This fixed axle carries one track's drive hub on a sludge crawler and houses its hydraulic motor. Distances run outward from the crawler's centre plane.

- Frame plate: 50 to 65.9 mm, bore 80 mm, eight M10 threads on a 108 mm circle, reached from the centre.
- Motor: body 60 mm, mounting face at 119 mm with a 0.5 mm gasket, spigot 31.5 mm, three M6 on a 45 mm circle. It enters from the centre.
- Seal sleeve, bore 70 mm: 66 to 78 mm.
- Taper bearings, bore 70 mm: 78 to 98 and 102 to 122 mm.
- Spacer between bearing and locknut, bore 70 mm: 122 to 128 mm.
- Locknut M65 × 2: 128 to 142 mm.
- Three planet gears on 10 mm pins at 24 mm radius, starting at 152.5 mm.
- A frame rail begins 68 mm ahead of the axis.
- Belt pull up to 3.7 kN at 101.7 mm; 4.4 kN on each pin.
- 60 a year.

The motor has to lie inside the bearings, so the spindle is a sleeve: a 62 mm bore under 70 mm seats, leaving a 4 mm wall. At the sleeve's root the belt's moment is 3.7 kN × 35.7 mm = 132 N·m, only about 10 MPa. 42CrMo4 suits the thread and the pin holes.

It is turned from a billet, with both bearing seats in one chucking so that they share an axis. A 132 mm flange bolts against the plate's inner face and stays 2 mm clear of the rail. The 79.96 mm pilot centres it and ends in the shoulder that stops the seal sleeve.

Beyond the motor the bore narrows to 31.54 mm for its spigot. That leaves a thick-walled nose for the counterbored motor screws and three reamed pin holes, 19.5 mm deep. A relief separates the bearing seat from the thread.

CAD program (build123d, mm):

```python
"""Spindle."""

from functools import cache
from math import cos, radians, sin
from build123d import *

CLEAR = {3: 3.2, 4: 4.5, 5: 5.5, 6: 6.6, 8: 9, 10: 11, 16: 17}
HEAD_ROOM = {6: 10.5, 8: 14.5}  # counterbores
EDGE = 0.5  # lead-in on turned corners
SLIP = 0.04  # play of a pilot: off the spindle's own, and added to the bore for the motor's spigot
PRESS = 0.03
PAPER = 0.5
REAM_STOCK = 0.3  # on the diameter
POINT = 0.3  # length of a drill's point, in diameters


def polar(r, angle, about=(0, 0)):
    return (about[0] + r * cos(radians(angle)), about[1] + r * sin(radians(angle)))


def circle_of(r, count, start=0):
    return [polar(r, start + 360 * k / count) for k in range(count)]


def steps(start, *runs, bore=False, edge=EDGE):
    """The (radius, z) outline of a stepped shaft or bore, from runs of (diameter, z at its end), with chamfered corners."""
    way, line, z0 = (1 if bore else -1), [], start
    for k, (d, z1) in enumerate(runs):
        proud = [not 0 <= n < len(runs) or way * (runs[n][0] - d) > 2 * edge for n in (k - 1, k + 1)]
        line += [(d / 2 + way * edge, z0), (d / 2, z0 + edge)] if proud[0] and edge else [(d / 2, z0)]
        line += [(d / 2, z1 - edge), (d / 2 + way * edge, z1)] if proud[1] and edge else [(d / 2, z1)]
        z0 = z1
    return line


INNER_Y = 50
MOTOR_D, MOTOR_L, MOTOR_SPIGOT, MOTOR_SCREWS = 60, 118, 31.5, circle_of(22.5, 3, 60)
HUB_MODULE = 1
SUN_TEETH = 18
PLANET_TEETH = 30
PLANETS = circle_of(HUB_MODULE * (SUN_TEETH + PLANET_TEETH) / 2, 3)
GEARS_IN, GEARS_OUT, THRUST_PLAY = 152.5, 167.5, 0.5
PLANET_NEEDLES, PLANET_PIN_L = (10, 17, 12), 35  # NK 10/12
HUB_BEARING = (70, 100, 20, 16)
FLANGE_Y = 40
NUT_Y = 128
MOTOR_Y = MOTOR_L + 1
SPINDLE_PILOT = 80
PILOT_END = 66
HUB_D = 132
NUT_THREAD = (65, 2)
NOSE_Y = GEARS_IN - THRUST_PLAY
SPINDLE_SCREWS = circle_of(54, 8, 22.5)
MOTOR_SCREW_Y = MOTOR_Y + 25
PLANET_PIN_IN = PLANET_PIN_L - (GEARS_OUT - NOSE_Y)
NUT_RELIEF = (62, NUT_Y - 2, NUT_Y + 2)
SPINDLE = (steps(FLANGE_Y, (HUB_D, INNER_Y), (SPINDLE_PILOT - SLIP, PILOT_END), (HUB_BEARING[0], NUT_RELIEF[1]), (NUT_RELIEF[0], NUT_RELIEF[2]), (NUT_THREAD[0], NOSE_Y)),
           steps(FLANGE_Y, (MOTOR_D + 2, MOTOR_Y + PAPER), (MOTOR_SPIGOT + SLIP, NOSE_Y), bore=True))


def half_section(outside, inside=()):
    """Half the cut through a turned piece. A bore that stops short of the far end is blind."""
    first, last = outside[0][1], outside[-1][1]
    back = list(inside)[::-1] if inside and inside[-1][1] >= last else [(0, last), (0, inside[-1][1] if inside else first), *list(inside)[::-1]]
    with BuildSketch(Plane.XZ) as cut:
        Polygon(*outside, *back, align=None)
    return cut.sketch


@cache
def blind_hole(d, depth, pilot=None, deeper=0, point=POINT):
    """A drilled hole, down from z = 0, with the drill's point; with a pilot it is a reamed one, and the pilot hole runs deeper."""
    r = (pilot or d) / 2
    side = [(d / 2, -depth), (r, -depth)] * bool(pilot) + [(r, -depth - deeper), (0, -depth - deeper - 2 * point * r)]
    with BuildPart() as hole:
        with BuildSketch(Plane.XZ):
            Polygon((0, 0), (d / 2, 0), *side, align=None)
        revolve(axis=Axis.Z)
    return hole.part


def reamed(d, depth):
    return blind_hole(d, depth, round(d - REAM_STOCK, 1), 1)


def at_height(points, z, flip=False):
    return [Location((*p, z), (180 * flip, 0, 0)) for p in points]


@cache
def make_spindle():
    with BuildPart() as spindle:
        revolve(half_section(*SPINDLE), Axis.Z)
        with Locations(*SPINDLE_SCREWS):
            Hole(CLEAR[10] / 2, NOSE_Y)
        with Locations(*at_height(MOTOR_SCREWS, NOSE_Y)):
            CounterBoreHole(CLEAR[6] / 2, HEAD_ROOM[6] / 2, NOSE_Y - MOTOR_SCREW_Y, NOSE_Y - MOTOR_Y)
        with Locations(*at_height(PLANETS, NOSE_Y)):
            add(reamed(PLANET_NEEDLES[0] - PRESS, PLANET_PIN_IN), mode=Mode.SUBTRACT)
    return spindle.part


result = make_spindle()
```
